A refrigerated incubator has its cooling coil in a duct on the chamber's back wall. Design the piece that catches the coil's condensate and leads it to the floor drain.

Measure from the middle of the back wall at floor level.
- The duct is 460 mm wide and 65 mm deep, and ends 98 mm up. Its air leaves forwards underneath, so keep 20 mm free there.
- Two shoulder screws stand in the wall, 360 mm apart: 81 mm up on the right, 75 mm on the left. Shoulders are 6 mm across and 1.2 mm long, heads 9 mm.
- The drain is flush with the floor, 205 mm to the left and 30 mm out. A separate 7.94 mm spout tube will lead down to it.

The part comes out without tools for the autoclave, and is wiped with 70% ethanol. We build 1,000 a year.

The water has to run to one point, and the part has to lift off. I chose an open pan of 0.76 mm 304, laser cut and folded, with its corners TIG welded shut. It can't hold more than 480 x 75 x 20 mm = 0.72 L, about 7 N, so thin sheet is enough.

At 480 x 75 mm it reaches 10 mm past the duct at both sides and in front, so drips from the duct's edges land inside. Walls of 20 mm leave at least 24 mm for the air.

Two ears on the rear wall have keyholes. The 10 mm entry passes the screw's head, the 6.4 mm slot takes its shoulder, and a 7 mm lift frees it. Both keyholes are equally high above the pan's floor, so the sloping line of screws tilts the whole pan by 1 degree and no wall needs a taper.

An 8 mm hole takes the spout. The floor falls another 0.5 mm beyond it to the left. The 0.76 mm sheet also has 0.44 mm of play on the 1.2 mm shoulders, so the pan's weight nods it forward by 0.44 mm in 31 mm, or 0.8 degrees. The front left corner then lies 1.1 mm below the hole's edge, and about 1 mL stays there to be wiped out.

CAD program (CadQuery, mm):

```python
"""Trough, drawn level.

The origin is the middle of the pan's underside, with the back wall toward +Y.
Hung up, that point is 37.5 mm out from the back wall and 50 mm above the chamber's floor.
LINER_Y (the back wall) and the second figure of DRAIN_AT are depths from the cabinet's front.
"""

import cadquery as cq

T_INOX = 0.76
LINER_Y = 490
TROUGH = (480, 75, 20)
TROUGH_EARS, TROUGH_LIFT, SHOULDER = [(-180, 28), (180, 28)], 7, (6, 1.2)  # it hangs by keyholes
DRAIN_AT = (-205, 460)
SPOUT_AT = (DRAIN_AT[0], DRAIN_AT[1] - (LINER_Y - TROUGH[1] / 2))


def block(across, along, h, radius):
    """A block on z = 0 with its two lower edges along Y rounded."""
    return (
        cq.Workplane("XY")
        .box(across, along, h, centered=(True, True, False))
        .edges("|Y and <Z")
        .fillet(radius)
    )


def fold(across, along, h, t):
    """A floor on z = 0 with two walls folded up, running along Y."""
    inside = block(across - 2 * t, along, h, t).translate((0, 0, t))
    return block(across, along, h, 2 * t).cut(inside)


def pan(w, d, h, t):
    """A floor on z = 0 with four walls folded up."""
    ends = fold(w, d - 4 * t, h, t)
    sides = fold(d, w - 4 * t, h, t).rotate((0, 0, 0), (0, 0, 1), 90)
    return ends.union(sides)


wall = cq.Workplane("XZ", origin=(0, TROUGH[1] / 2, 0))

ears = (
    wall.pushPoints([(x, z - 5) for x, z in TROUGH_EARS])
    .placeSketch(cq.Sketch().rect(30, 26).vertices().fillet(5))
    .extrude(T_INOX)
)
slots = (
    wall.pushPoints([(x, z - TROUGH_LIFT / 2) for x, z in TROUGH_EARS])
    .slot2D(TROUGH_LIFT + SHOULDER[0], SHOULDER[0] + 0.4, 90)
    .extrude(T_INOX)
)
heads = (
    wall.pushPoints([(x, z - TROUGH_LIFT) for x, z in TROUGH_EARS])
    .circle(5)
    .extrude(T_INOX)
)
spout = cq.Workplane("XY").center(*SPOUT_AT).circle(4).extrude(TROUGH[2])

# its corners are TIG welded shut; the beads are left out
trough = pan(*TROUGH, T_INOX).cut(spout).union(ears).cut(slots).cut(heads)

result = trough
```
